A robot joint's motor turns its gear and brake through this shaft, at up to 3,000 rpm and 2.1 N m. Counting back from the joint's seam, the gear's input hub lies at 20 to 26 mm, with a 15 mm bore and two flats 13.4 mm apart; it must have no lash. The magnet rotor, 24 mm in the bore and 17 mm long, belongs at 29 to 46 mm. A 15 x 24 x 5 mm bearing sits at 50 to 55 mm, behind a lip of the housing that is 21.5 mm in the bore and 1 mm thick. The brake disc follows, up to 61.5 mm, with the same bore and flats as the hub; it holds 0.6 N m and must slide freely. Last comes an encoder ring with a 13 mm H6 hub, from 61.8 to 64.3 mm; there a bearing inside the ring begins, which this shaft must not touch. Another shaft, 10 mm thick, turns inside this one at its own speed. 2,000 are needed a year.

Every piece goes on from one end or the other, so the diameters step down from a 26 mm collar. The rotor comes from the rear and stops against it, on a 23.96 mm seat that leaves a thin film for adhesive. A 17 mm shoulder locates the bearing.

The two flatted ends look alike but fit differently. The front is 15.01 mm across and is pressed into the gear's hub, which removes the lash; the rear is 14.96 mm, so the brake disc can slide. The encoder's seat is 13.02 mm, a press fit against a shoulder.

An 11 mm bore leaves 0.5 mm all round the inner shaft. Even taken as a plain tube of 13.36 mm, the width over the flats, the front end sees only about 8 MPa at 2.1 N m. I choose 303 stainless because it turns easily and needs no plating, which would upset fits of a hundredth. It is turned and bored, the flats are milled and the three press seats are ground.

The part in FreeCAD (millimetres):

```python
"""Large motor shaft. The joint's seam is at z = 0, and the shaft lies behind it, toward -z."""

import math

import FreeCAD as App
import Part
from FreeCAD import Vector

FIT = 0.04
PRESS_FIT = 0.01
RING_FIT = 0.02  # an encoder ring's H6 hub on its ground seat
BEARING_D = 15
BEARING_W = 5
SHOULDER_D = 17
LIP = 1
STATOR_STEP = 1.5
SHAFT_BORE, FLATS, HUB_L, SHAFT_COLLAR, FLOAT = 11, 13.4, 6, 2.7, 0.3  # motor shaft, and its room behind the gear
MAGNET_SEAT, MAGNET_FROM, MAGNET_TO = 13, 2.4, 4.7  # its end for the encoder ring, from the brake's back
SPACER = 4

gear_end = 25  # seam to the back of the gear's flange, 1 mm short of its hub's end
seat = 24  # rotor's bore
stack = 22  # stator's length
brake = 11.5  # brake's length

gear_z = -gear_end - 1
collar_z = gear_z - FLOAT
wall_z = gear_z - 0.5 - stack - STATOR_STEP
brake_z = wall_z - BEARING_W
spacer_z = brake_z - brake
board_z = spacer_z - SPACER


def disc(d, z0, z1):
    return Part.makeCylinder(d / 2, abs(z1 - z0), Vector(0, 0, min(z0, z1)))


def double_d(z0, z1, d=BEARING_D, flats=FLATS):
    """The motor shaft's section between its two driving flats."""
    r, y = d / 2, flats / 2
    x = math.sqrt(r**2 - y**2)
    a, b = Vector(x, -y, z0), Vector(x, y, z0)
    c, e = Vector(-x, y, z0), Vector(-x, -y, z0)
    wire = Part.Wire([
        Part.Arc(a, Vector(r, 0, z0), b).toShape(),
        Part.LineSegment(b, c).toShape(),
        Part.Arc(c, Vector(-r, 0, z0), e).toShape(),
        Part.LineSegment(e, a).toShape(),
    ])
    return Part.Face(wire).extrude(Vector(0, 0, z1 - z0))


def make_motor_shaft():
    """The front is pressed into the gear's input hub, so that its flats have no lash; flats at the rear drive the brake disc."""
    front = double_d(collar_z, collar_z + HUB_L, BEARING_D + PRESS_FIT, FLATS - FIT)
    shaft = front.multiFuse([
        disc(seat + 2, collar_z, collar_z - SHAFT_COLLAR),
        disc(seat - FIT, collar_z, wall_z + LIP + 1),
        disc(SHOULDER_D, collar_z, wall_z),
        disc(BEARING_D + PRESS_FIT, wall_z, brake_z),
        double_d(spacer_z + MAGNET_TO, brake_z, BEARING_D - FIT, FLATS - FIT),
        disc(MAGNET_SEAT + RING_FIT, brake_z, spacer_z + MAGNET_FROM),
    ])
    return shaft.cut(disc(SHAFT_BORE, 0, board_z)).removeSplitter()


result = make_motor_shaft()
Part.show(result)
```
